Inside the 1.5 mm steel side of a switch box, this part ties together the bearing, spring anchor and stop of a snap mechanism. Sizes in mm from the shaft's axis on the side's inner face; forward is toward the door.

- Bearing bush: 18 seat, at the datum.
- Anchor pin: 8 diameter, 44.7 forward, 91.7 below. A spring forces pin and bush apart with up to 420 N, 13.5 inward from the face.
- Clamp pivot: 5 rivet, 2 back, 50 below, loaded by 400 N; the thin side needs backing there.
- M4 screws: 21 forward, 134 and 151 below. They also hold a door latch with a foot 14 x 30.
- Stop: a crank 15 wide and 35.5 long turns between 8.5 and 11.5 from the face. Coming from below, it must stop at 28° below forward, where the spring holds it with 6.7 N m.
- 3,000 a year, indoors.

The spring's thrust should close on itself within one piece, not through the thin box side. At 3,000 a year that piece is laser-cut and bent from 3 mm S355, then zinc plated.

The outline is a set of strips between the loaded points: 30 mm wide from bush to anchor, 22 mm to the clamp pivot, 24 mm down toward the screws and 14 mm under the latch.

The spring pushes 12 mm off the plate's middle: 420 x 12 = 5.0 N m. Across the bush hole about 19 mm of width remains, so 5,040 / (19 x 3² / 6) = 177 MPa, half the yield stress.

A bent ear 10 mm wide is the crank's stop. It meets the crank edge-on: 6.7 N m at 34 mm is 197 N, which twists the ear's 10 x 3 mm root: 197 x 8.5 / (0.27 x 10 x 3²) = 69 MPa in shear. The blow of the snap comes on top and needs testing.

The model, in build123d:

```python
"""Mechanism plate. Takes the main spring's thrust between bush and anchor, and backs the clamp's pivot; its ear stops the crank when on."""

from math import copysign, cos, radians, sin
from build123d import *

SHEET, PLATE = 1.5, 3
WIDTH = 215
SIDE = WIDTH / 2
PIVOT = Vector(51, 339)
CAM_TRAVEL = 104
DEAD_CENTRE = 68
BUSH_KNURL = 18
CAM_Y = 94.5
CRANK_R = 28
CRANK_W = 15
ANCHOR_R = 102
ANCHOR_ANGLE = -64
ANCHOR_D = 8
PLATE_SCREWS = [(72, 205), (72, 188)]
EAR_R = 2.5
CLAMP = Vector(49, 289)
PIN_TAIL_D = 5


def polar(length, angle):
    return Vector(length * cos(radians(angle)), length * sin(radians(angle)))


CRANK_ANGLE = ANCHOR_ANGLE - DEAD_CENTRE
ANCHOR = PIVOT + polar(ANCHOR_R, ANCHOR_ANGLE)
SUB = Mode.SUBTRACT


def outline(*corners):
    """Polygon; a third number rounds that corner."""
    with BuildSketch() as face:
        Polygon(*[corner[:2] for corner in corners], align=None)
        for x, y, r in (corner for corner in corners if len(corner) == 3):
            fillet(face.vertices().sort_by_distance((x, y))[0], r)
    return face.sketch


def span(x0, x1, y0, y1):
    """Rectangle between its edges."""
    return outline((x0, y0), (x1, y0), (x1, y1), (x0, y1))


def slot(start, end, width):
    with BuildSketch() as face:
        SlotCenterPoint((Vector(start) + Vector(end)) / 2, end, width)
    return face.sketch


def ear(reach, sides, high, thickness):
    """Tongue along +X between two sides, bent square at the reach; its plate lies on the same side of Z = 0 as its tip."""
    root, inner, outer, face = reach - 13, reach - thickness / 2, reach + thickness / 2, copysign(thickness, high)
    with BuildPart() as tongue:
        with BuildSketch(Plane.XZ.offset(-sides[1])):
            add(outline((root, 0), (outer, 0, EAR_R + thickness), (outer, high), (inner, high), (inner, face, EAR_R), (root, face)))
        extrude(amount=sides[1] - sides[0], dir=(0, -1, 0))
    return tongue.part


anchor, clamp, screws = ANCHOR - PIVOT, CLAMP - PIVOT, [Vector(p) - PIVOT for p in PLATE_SCREWS]
reach, sides, on = CRANK_R + CRANK_W / 2 - PLATE / 2, (CRANK_W / 2, CRANK_W / 2 + 10), CRANK_ANGLE + CAM_TRAVEL
with BuildPart() as plate:
    with BuildSketch():
        for start, end, width in (((0, 0), anchor, 30), ((0, 0), clamp, 22), (clamp, anchor, 22), (anchor, screws[0], 24), (*screws, 14)):
            add(slot(start, end, width))
        add(span(0, reach - 9, -15, sides[1]), rotation=on)
        for at, d in (((0, 0), BUSH_KNURL - 0.2), (anchor, ANCHOR_D + 0.2), (clamp, PIN_TAIL_D + 0.1), (screws[0], 4.5), (screws[1], 4.5)):
            with Locations(at):
                Circle(d / 2, mode=SUB)
    extrude(amount=PLATE)
    add(ear(reach, sides, SIDE - SHEET - CAM_Y + 0.2, PLATE), rotation=(0, 0, on))

result = plate.part
```
